Design the tyre for a 0.9 kg robot car that runs on smooth classroom floors and short 10 degree ramps.
- Outside diameter 66, which sets the car's ride height; width 26, level with the rim.
- The rim's seat is 49.2 in diameter and 23.1 wide, between two lips 52.5 in diameter and 1.2 thick. The back lip has a chamfer.
- Two ribs cross the seat, opposite each other, 1 wide and 0.7 high, to stop the tyre slipping round.
- Load on the floor is 4.4 N; the drive pushes with up to 2.4 N.
- Pupils fit it by hand, without glue, and may take it off again.
- 6,000 are needed a year.

Natural rubber grips a smooth floor and stretches enough to be fitted by hand, so I mould the tyre in one piece. It has no air pressure; a 1.8 mm wall arched over a hollow carries 4.4 N.

The beads are 48.2 in free bore. On the 49.2 seat they stretch 2 % and hold themselves down, and to pass the lips they stretch 9 %. Each sits just inside its lip, while the side wall covers the lip's edge. Two notches, 1.5 wide, drop over the rim's ribs with 0.5 of play, so they can be found by feel.

The tread is 0.8 deep: 25 pitches of a chevron between two shoulder lugs. Four mould segments draw outward to free it. The hollow is 60.8 across behind the 48.2 bead, so the tyre has to stretch 26 % to strip off its core, which this rubber allows.

The model, in CadQuery:

```python
"""Tyre."""

import cadquery as cq

SIDES = (-1, 1)  # left, right
TYRE_R, WHEEL_W = 33, 26
SPOKE_ANGLE, TREAD_ANGLE = 42, 11.4
RIM_R, SEAT_R, LIP_T, LIP_LEAN = 26.25, 24.6, 1.2, 0.25
RIM_FACE = WHEEL_W / 2
KEY_W, KEY_H, KEY_PLAY = 1, 0.7, 0.5  # two ribs across the rim drive the tyre
TREAD_PITCHES, TREAD_DEPTH, TYRE_WALL, BEAD_GRIP = 25, 0.8, 1.8, 0.5  # the beads, drawn free, stretch 2 % on the rim
CHEVRON_IN, CHEVRON_OUT, CHEVRON_L, CHEVRON_SWEEP, CHEVRON_LAG = 0.8, 5.8, 4.4, 3.2, 1
LUG_IN, LUG_L = 7.3, 5.4


def tyre_section(crown_r, wall, bead):
    """The tyre's section out to crown_r: a flat crown, sloping shoulders and short side walls; with bead, on down to the rim."""
    shoulder, side = (crown_r - 0.7, RIM_FACE - 2), (crown_r - 2.7, RIM_FACE)
    inner = [(crown_r - wall - 0.7, RIM_FACE - TYRE_WALL - 1), (crown_r - wall, CHEVRON_OUT)]
    seat_z = RIM_FACE - LIP_T - LIP_LEAN
    foot = [(RIM_R + 0.9, RIM_FACE), (RIM_R + 0.05, RIM_FACE - 0.5), (RIM_R + 0.05, RIM_FACE - LIP_T), (SEAT_R - BEAD_GRIP, seat_z - 0.02), (SEAT_R - BEAD_GRIP, seat_z - TYRE_WALL),
            (RIM_R + 0.5, seat_z - TYRE_WALL + 0.3)] if bead else [(side[0] - 1.2, RIM_FACE - 0.6)]
    return (
        cq.Workplane("XZ")
        .moveTo(crown_r, 0)
        .lineTo(crown_r, CHEVRON_OUT)
        .lineTo(*shoulder)
        .radiusArc(side, -2.4)
        .polyline([*foot, *inner, (crown_r - wall, 0)], includeCurrent=True)
        .mirrorX()
    )


# one pitch of tread: a chevron between two shoulder lugs
chevron = cq.Workplane("YZ").workplane(offset=RIM_R)
for side in SIDES:
    chevron = chevron.polyline(
        [(k * CHEVRON_L / 2 - CHEVRON_LAG - sweep, side * z) for k, sweep, z in
         ((-1, CHEVRON_SWEEP, CHEVRON_IN), (1, CHEVRON_SWEEP, CHEVRON_IN), (1, 0, CHEVRON_OUT), (-1, 0, CHEVRON_OUT))]
    ).close()
lugs = (
    cq.Workplane("YZ")
    .workplane(offset=RIM_R)
    .pushPoints([(0, side * (LUG_IN + RIM_FACE / 2)) for side in SIDES])
    .rect(LUG_L, RIM_FACE)
    .extrude(TYRE_R)
    .edges("|X")
    .fillet(0.8)
)
blocks = (
    chevron.extrude(TYRE_R)
    .union(lugs)
    .intersect(tyre_section(TYRE_R, 2 * TREAD_DEPTH, bead=False).revolve(360, (0, 0, 0), (0, 1, 0)))
)
tread = (
    cq.Workplane("XY")
    .polarArray(0, 180 / TREAD_PITCHES, 360, TREAD_PITCHES)
    .eachpoint(lambda loc: blocks.val().moved(loc))
)

# notches for the rim's keys
notches = (
    cq.Workplane("XY")
    .polarArray(SEAT_R, SPOKE_ANGLE - TREAD_ANGLE + 180 / TREAD_PITCHES, 360, 2)
    .box(2 * KEY_H + 0.2, KEY_W + KEY_PLAY, WHEEL_W)
)

result = (
    tyre_section(TYRE_R - TREAD_DEPTH, TYRE_WALL, bead=True)
    .revolve(360, (0, 0, 0), (0, 1, 0))
    .union(tread)
    .cut(notches)
)
```
